A robot charges itself by backing up to a dock, where a sprung finger presses on each of two pads on its rear. Design the pad.

- Current 10 A at 29.2 V, several dockings a day, in indoor air.
- The finger's tip is 6 mm wide. It lands up to 20 mm to either side of the pad's centre and up to 8 mm above or below it, and may slide across anything on the face.
- Behind the pad are two brass sleeves 8 mm across, 30 mm apart on the horizontal centre line. An M4 screw through each pulls the pad against it. The lead is on one sleeve only, which carries all the current inward.
- The pads sit on a plastic face 140 mm wide and 36 mm high, with centres 70 mm apart. Keep at least 10 mm between them.
- Needed: 400 a year.

The finger can touch anywhere in a field 46 mm wide and 22 mm high. A pad of 56 x 26 mm covers that with 5 and 2 mm to spare at each edge, and still leaves 14 mm to its neighbour.

Copper carries 10 A with negligible heating, and nickel plating keeps the face from tarnishing between dockings. The blank is laser-cut from 4 mm sheet. That thickness takes the M4 countersinks, about 2.2 mm deep, and leaves 1.8 mm of metal under each head to press on its sleeve. The heads lie flush, so a sliding finger has nothing to catch on.

The 4 mm corner radii remove sharp points.

CAD program (CadQuery, mm):

```python
"""Charge contact."""

import cadquery as cq

CLEAR = {3: 3.4, 4: 4.5, 5: 5.5, 6: 6.6, 8: 9}
SUNK_HEAD = 2.24  # ISO 10642, times d
CONTACT = (56, 26, 4)
CONTACT_SCREW_PITCH = 30
CONTACT_HOLES = [(-CONTACT_SCREW_PITCH / 2, 0), (CONTACT_SCREW_PITCH / 2, 0)]


def countersunk(body, places, d):
    """Clearance holes for ISO 10642 heads."""
    return (
        body.faces(">Z")
        .workplane(origin=(0, 0, 0))
        .pushPoints(places)
        .cskHole(CLEAR[d], SUNK_HEAD * d, 90)
    )


contact = (
    cq.Workplane("XY")
    .box(*CONTACT, centered=(True, True, False))
    .edges("|Z")
    .fillet(4)
)
contact = countersunk(contact, CONTACT_HOLES, 4)

result = contact
```
